Wanted: the connection chamber of a flameproof motor, tested at 15 bar. Heights run outward from the motor's side face, positions from its centre, x toward the drive end.

The face is 88 mm square, with a 60 mm window and four M5 threads on a 60 mm square. A lid 107 mm square closes the chamber. It is hollowed 79 mm square and has four M5 screws on a 92 mm square. A bushing 13.95 across passes into the motor at x = −21 and is drawn tight by a nut. The terminal board has two M4 screws at x = 12, 42 apart, and its studs end 29 above its seat. An M4 earth screw sits at (−28, 16). The M20 x 1.5 gland enters along x from the fan's end, 25 off centre.

Joints must be 12.5 mm long, or 8 to a screw hole, with gaps up to 0.2. 5,000 yearly; keep tooling cheap.

Joint length sets most sizes here. The bushing's path runs through the floor, so the floor is 14 mm thick and keeps 13 mm or more after the hole's chamfer. The walls flare from the motor's 88 mm square to 107 mm at the lid, which leaves 13.6 mm of flat joint round the 79 mm room. The lower joint has 14 mm from window to edge.

Sand-cast iron suits these thick sections and needs only a pattern and one core. The box is cast mouth down. Both joints and the floor are then milled.

The box is 42 mm high, so the studs end 1 mm above its rim, in the lid's hollow. The M4 holes are drilled 10 mm into the floor and stay blind, so they open no passage to the motor. A boss at the cable entry gives 17 mm of M20 thread, about eleven turns.

The model, in FreeCAD:

```python
"""Terminal box."""

import math
import FreeCAD as App
import Part
from FreeCAD import Vector

DIE_DRAFT = 2
SAND_STOCK = 2
SAND_DRAFT = 1.5
LEAD_IN = 0.5
PITCH = {4: 0.7, 5: 0.8}
CLEAR = {5: 5.5}
BREAK = 0.4  # chamfer on cut edges that a hand meets
NECK_WIDE = 88
CORNER = 8
BOX_SCREWS = 60
EARTH_TAP = (4, 8.5, 10)
BOX_WIDE = 107
FLARE_HIGH = 34
BOX_HIGH = 42
LID_SCREWS = 92
LID_TAP = (5, 10, 12.5)
ROOM_WIDE = 79
ROOM_CORNER = 14
FLOOR = 14
FLOOR_WIDE = 72
FLOOR_CORNER = 9
ENTRY_AT = (-56, 25, 27)
ENTRY_BOSS = 29
ENTRY_THREAD = 20
ENTRY_DEEP = 22
BUSHING_X = -21
BUSHING_D = 14
INNER_EARTH = (-28, 16)
BOARD_X = 12
EAR_SPAN = 42


def square(side):
    return [(x, y) for x in (-side / 2, side / 2) for y in (-side / 2, side / 2)]


def lean(length, draft=DIE_DRAFT):
    return length * math.tan(math.radians(draft))


FLOOR_TAPS = [(BOARD_X, EAR_SPAN / 2), (BOARD_X, -EAR_SPAN / 2), INNER_EARTH]


def rounded_square(wide, radius, z):
    """A square wire about the z axis, with rounded corners."""
    side, flat = wide / 2, wide / 2 - radius
    mid = flat + radius * math.sqrt(0.5)
    points = [Vector(side, -flat, z), Vector(side, flat, z), Vector(mid, mid, z), Vector(flat, side, z)]
    edges = []
    for k in range(4):
        turn = App.Rotation(Vector(0, 0, 1), 90 * k)
        a, b, c, d = [turn.multVec(p) for p in points]
        edges += [Part.LineSegment(a, b).toShape(), Part.Arc(b, c, d).toShape()]
    return Part.Wire(edges)


def blind(d, deep):
    """A drilled hole below z = 0, with its point."""
    point = lean(d / 2, 20)
    drill = Part.makeCylinder(d / 2, deep, Vector(0, 0, -deep))
    return drill.fuse(Part.makeCone(0, d / 2, point, Vector(0, 0, -deep - point)))


def tapped(d, thread, deep):
    hole = blind(d - PITCH[d], deep)
    return hole.fuse(Part.makeCylinder(d / 2, thread, Vector(0, 0, -thread))).removeSplitter()


def cut(body, tool, places, z=0):
    return body.cut([tool.translated(Vector(x, y, z)) for x, y in places])


top, (entry_x, entry_y, entry_z) = BOX_HIGH + SAND_STOCK, ENTRY_AT

flare = Part.makeLoft([
    rounded_square(wide, CORNER, z)
    for z, wide in ((-SAND_STOCK, NECK_WIDE - 1), (0, NECK_WIDE), (FLARE_HIGH, BOX_WIDE - 0.5), (top, BOX_WIDE))
], True, True)

# boss for the gland
up = Vector(-lean(1, SAND_DRAFT), 0, 1)
up.normalize()
sections = []
for x, wide in ((entry_x - SAND_STOCK, ENTRY_BOSS), (-ROOM_WIDE / 2, ENTRY_BOSS + 2)):
    left = Vector(x, entry_y - wide / 2, entry_z)
    right = Vector(x, entry_y + wide / 2, entry_z)
    low = Vector(x, entry_y, entry_z) - up * (wide / 2)
    arc = Part.Arc(left, low, right).toShape()
    sides = Part.makePolygon([right, right + Vector(0, 1, 0) + up * top, left - Vector(0, 1, 0) + up * top, left])
    sections.append(Part.Wire([arc] + sides.Edges))
boss = Part.makeLoft(sections, True, True)

room_deep = BOX_HIGH - FLOOR
room = Part.makeLoft([
    rounded_square(ROOM_WIDE, ROOM_CORNER, top),
    rounded_square(ROOM_WIDE - 2 * lean(room_deep), ROOM_CORNER - lean(room_deep), top - room_deep),
], True, True)
room = room.makeFillet(3, [e for e in room.Edges if e.CenterOfMass.z < top - room_deep + 0.1])

casting = flare.fuse(boss).cut(room)

BUSHING_HOLE = Part.makeCylinder(BUSHING_D / 2, FLOOR).fuse(
    Part.makeCone(BUSHING_D / 2 + LEAD_IN, BUSHING_D / 2, LEAD_IN)
).removeSplitter()

box = casting.common(Part.makeBox(-2 * entry_x, 2 * BOX_WIDE, BOX_HIGH, Vector(entry_x, -BOX_WIDE, 0)))
rim = max(box.Faces, key=lambda f: f.CenterOfMass.z)
box = box.makeChamfer(BREAK, rim.OuterWire.Edges)
box = box.cut(Part.Face(rounded_square(FLOOR_WIDE, FLOOR_CORNER, FLOOR)).extrude(Vector(0, 0, BOX_HIGH)))
box = cut(box, Part.makeCylinder(CLEAR[5] / 2, FLOOR), square(BOX_SCREWS))
box = cut(box, BUSHING_HOLE, [(BUSHING_X, 0)])
box = cut(box, tapped(*EARTH_TAP), FLOOR_TAPS, FLOOR)
box = cut(box, tapped(*LID_TAP), square(LID_SCREWS), BOX_HIGH)
box = box.cut(Part.makeCylinder(ENTRY_THREAD / 2, ENTRY_DEEP, Vector(*ENTRY_AT), Vector(1, 0, 0)))

result = box
Part.show(result)
```
